Each leg of a walking robot swings about an upright axis, and its lower end needs a journal. The journal is carried by a 1.9 mm thick aluminium foot with a 3.5 H7 hole. Below the foot's upper face, taken as datum, a ball bearing with a 3 mm bore (2.992 to 3) spans from 3.1 to 7.1 mm. A servo's case lies 2.9 mm above the datum. The leg's height is set elsewhere, so the journal must slide freely endwise. It turns 35° each way and bears 25 N sideways. All six bearings, fixed in one plate, are lowered on to the journals together. 1,800 are needed a year, for dry rooms.

A plain stepped pin does the job, turned from 303 stainless, which machines cleanly and won't rust in the bearing. Journal and seat are cut in one chucking, so they run true to each other.

The seat is 3.54 h7, which is 0.016 to 0.04 mm tight in the foot. The journal is 2.96 h8, with 0.03 to 0.05 mm of play in the bore. That lets it float endwise and lets six go in at once. A 0.5 mm cone between the two leads the seat into its hole.

The pin is 8 mm long under its head, so it passes right through the bearing, and a 0.6 mm chamfer helps it find the bore. Its head, 5 mm across and 2.3 mm high, leaves 0.6 mm under the servo's case; even a loose pin can't drop out or climb away. Bending at the journal's root is 25 x 2.7 / (π x 2.95³ / 32) = 27 MPa, which is little for this steel.

The model, in FreeCAD:

```python
"""Pivot pin, drawn tip up. z = 0 is the face under its head, which lies on the foot's upper face, and z runs down in the robot; the tapered tip finds the bearing"""

import FreeCAD as App
import Part
from FreeCAD import Vector

SHEET = 1.9
PIN_D, PIN_L, PIN_TIP = 2.96, 8, 0.6  # turned h8, it has 0.03 to 0.05 of play in the bore of 2.992 to 3 and floats endwise, as the leg's height is set elsewhere
PIN_SEAT, PIN_LEAD = 3.54, 0.5  # turned h7: 0.016 to 0.04 tight in the bracket's foot; a cone leads it in
PIN_HEAD = (5, 2.3)  # the servo's case lies 0.6 above it and keeps the pin in

# half section, from the head up to the tip
profile = Part.makePolygon([
    Vector(0, 0, -PIN_HEAD[1]),
    Vector(PIN_HEAD[0] / 2, 0, -PIN_HEAD[1]),
    Vector(PIN_HEAD[0] / 2, 0, 0),
    Vector(PIN_SEAT / 2, 0, 0),
    Vector(PIN_SEAT / 2, 0, SHEET),
    Vector(PIN_D / 2, 0, SHEET + PIN_LEAD),
    Vector(PIN_D / 2, 0, PIN_L - PIN_TIP),
    Vector(PIN_D / 2 - PIN_TIP, 0, PIN_L),
    Vector(0, 0, PIN_L),
    Vector(0, 0, -PIN_HEAD[1]),
])
pin = Part.Face(profile).revolve(Vector(0, 0, 0), Vector(0, 0, 1), 360)

result = pin
Part.show(result)
```
